When a freestyle quadcopter hits something nose first, its lower deck takes the blow on a thin edge. This part covers that edge. Datum: frame centre, nose toward −y, deck underside at z 0, mm.

- The deck is 2.5 thick, its edges chamfered 0.3 above and below. Its nose has corners (0, −69.3), (±11.4, −76.8), (±17.7, −73.3) and (±17.7, −66.3), then draws in to (±15.2, −63.2).
- Two M3 screws come up at (±13.5, −71.8) into posts. Their heads are 5.7 wide and 1.65 high.
- The ground is 3.5 below the deck; no screw head may touch it.
- Propellers: stay within 22 of the centre line.
- A knock of 100 N on the nose.
- It must sit tight despite printing tolerance.
- 300 a year.

At 300 a year a mould is not worth making, so the bumper is printed in PA12. That is tough but stiff: it spreads a blow more than it absorbs it.

A 3.2 mm floor lies under the deck, 0.3 mm off the ground. A wall rises 2.2 mm round the deck's edge with 0.25 mm of play, so a knock passes into the deck in its own plane. The deck's lower chamfer leaves 1.9 mm of that height to bear. If only 5 mm of wall bears, 100 N gives 10.5 MPa.

The screw heads sink into counterbores 6.4 mm wide and 1.7 mm deep. Above them 1.5 mm of floor remains, and 4 mm brass spacers of that length carry the preload.

Because the spacers stop the screws, ribs 0.3 mm high stand before and behind each hole. The screws flatten them first, and that keeps the bumper tight. Outer edges are rounded 0.7 mm.

The model, in CadQuery:

```python
"""Chin bumper. Its own underside is at z 0 here, so the deck's underside lies at z 3.2."""

import cadquery as cq

HEAD_CLEAR = 6.4
SPACER_D = 4
CHIN_SPACER_L = 1.5
CRUSH_RIBS, CRUSH_H = (1.5, 6.4), 0.3  # between a printed piece and its plate: the screw flattens them before it meets its spacer, and so holds the piece tight
THIN_R = 0.8
PRINT_PLAY = 0.25  # a side round the deck's edge, but on the diameter at the spacers' holes
NOSE_POST = (13.5, -71.8)
FRONT_DECK_NOSE = [(0, -69.3, 15), (11.4, -76.8), (17.7, -73.3), (17.7, -66.3)]
FRONT_DECK = [(15.2, -63.2, 3), (15.2, -41.3), (17.7, -38.8), (17.7, -32, 2)]
SOFT_EDGE = 0.7
BUMPER_OUTLINE = [(0, -71.8, 14), (11.5, -79.5, 3), (20.1, -74.7, 3), (20.1, -65.8, 2), (17.6, -64), (9, -64), (5, -67)]
BUMPER_FLOOR, BUMPER_WALL = 3.2, 2.2


def flipped(corners, sx=-1, sy=1):
    return [(sx * x, sy * y, *r) for x, y, *r in corners]


def whole(half):
    """An outline from its +x half."""
    return half + flipped([c for c in reversed(half) if c[0]])


def pair(*points):
    return [(side * x, y) for x, y in points for side in (1, -1)]


def rounded(corners, radius=THIN_R):
    """An outline through the corners, each rounded by its own radius or by the common one."""
    points = [cq.Vector(c[0], c[1], 0) for c in corners]
    face = cq.Face.makeFromWires(cq.Wire.makePolygon(points, close=True))
    for point, corner in zip(points, corners):
        r = corner[2] if len(corner) > 2 else radius
        vertex = min(face.Vertices(), key=lambda v: (v.Center() - point).Length)
        face = face.fillet2D(r, [vertex])
    return cq.Workplane("XY").add(face.outerWire()).toPending()


deck = (
    rounded(whole(FRONT_DECK_NOSE + FRONT_DECK))
    .offset2D(PRINT_PLAY)
    .extrude(BUMPER_WALL)
    .translate((0, 0, BUMPER_FLOOR))
)

# A rib before and one behind each spacer, once the spacers' holes are cut
crush_ribs = (
    cq.Workplane("XY", origin=(0, 0, BUMPER_FLOOR))
    .pushPoints(pair(NOSE_POST))
    .rect(*CRUSH_RIBS)
    .extrude(CRUSH_H)
)

bumper = (
    rounded(whole(BUMPER_OUTLINE))
    .extrude(BUMPER_FLOOR + BUMPER_WALL)
    .faces("<Z or >Z")
    .edges()
    .fillet(SOFT_EDGE)
    .cut(deck)
    .union(crush_ribs)
)

# The spacers' holes, with room for the screw heads from below
bumper = (
    bumper.copyWorkplane(cq.Workplane("XY"))
    .pushPoints(pair(NOSE_POST))
    .circle((SPACER_D + PRINT_PLAY) / 2)
    .cutBlind(BUMPER_FLOOR + CRUSH_H)
    .pushPoints(pair(NOSE_POST))
    .circle(HEAD_CLEAR / 2)
    .cutBlind(BUMPER_FLOOR - CHIN_SPACER_L)
)

result = bumper
```
